The most heavily loaded intermediate gear of a small steering servo turns in two plain bearings, one at each end; please design that bearing. We need 16,000 a year, two for each servo.

The gear has hardened, ground journals of 1.985 mm, 1.6 mm long, each with a 0.15 mm chamfer at its end. It turns at up to 490 rpm on 6 V, back and forth, in grease. At stall the worse end carries 77 N across the axis, for a couple of seconds. Play here shows up as free play in the steering, so keep it small.

Each bearing is pressed into a plastic housing with a 3.0 mm bore, 1.6 mm deep, with a short lead-in. The gear's shoulder comes within 0.1 mm of the bearing's face and must rub on that, never on the plastic.

Slow turning under high pressure, with grease and a hard journal, is work for phosphor bronze. The bush is turned from bar, with the bore reamed in the same chucking so that it runs true to the outside.

The bore is 2.0 mm, which leaves 0.015 mm of play. After the chamfers about 1.25 mm of journal bears, so 77 N makes 77 / (2 x 1.25) = 31 MPa.

The outside is 3.03 mm, 0.03 mm over the housing's bore, and holds by its press. A 0.1 mm chamfer at the far end leads it in.

At 1.7 mm long it stands 0.1 mm proud of its 1.6 mm seat, so the gear's shoulder meets bronze. The bore's mouth is countersunk by 0.15 mm, to guide the journal when the gear is dropped in.

The part in FreeCAD (millimetres):

```python
"""Bush. z = 0 is the end that faces the gear."""

import FreeCAD as App
import Part
from FreeCAD import Vector

BORE_LEAD = 0.15
BUSH_BORE, BUSH_D, BUSH_L, BUSH_PROUD, BUSH_PRESS = 2, 3, 1.7, 0.1, 0.03


def countersink(d, way):
    """A 90 degree cone with its mouth on z = 0; way is 1 if it runs up, -1 if down."""
    return Part.makeCone(d / 2, 0, d / 2, Vector(0, 0, 0), Vector(0, 0, way))


bush = Part.makeCylinder((BUSH_D + BUSH_PRESS) / 2, BUSH_L)
top_edges = [e for e in bush.Edges if e.CenterOfMass.z > BUSH_L - 0.001]
bush = bush.makeChamfer(BUSH_PROUD, top_edges)
bush = bush.cut(Part.makeCylinder(BUSH_BORE / 2, BUSH_L))
bush = bush.cut(countersink(BUSH_BORE + 2 * BORE_LEAD, 1))

result = bush
Part.show(result)
```
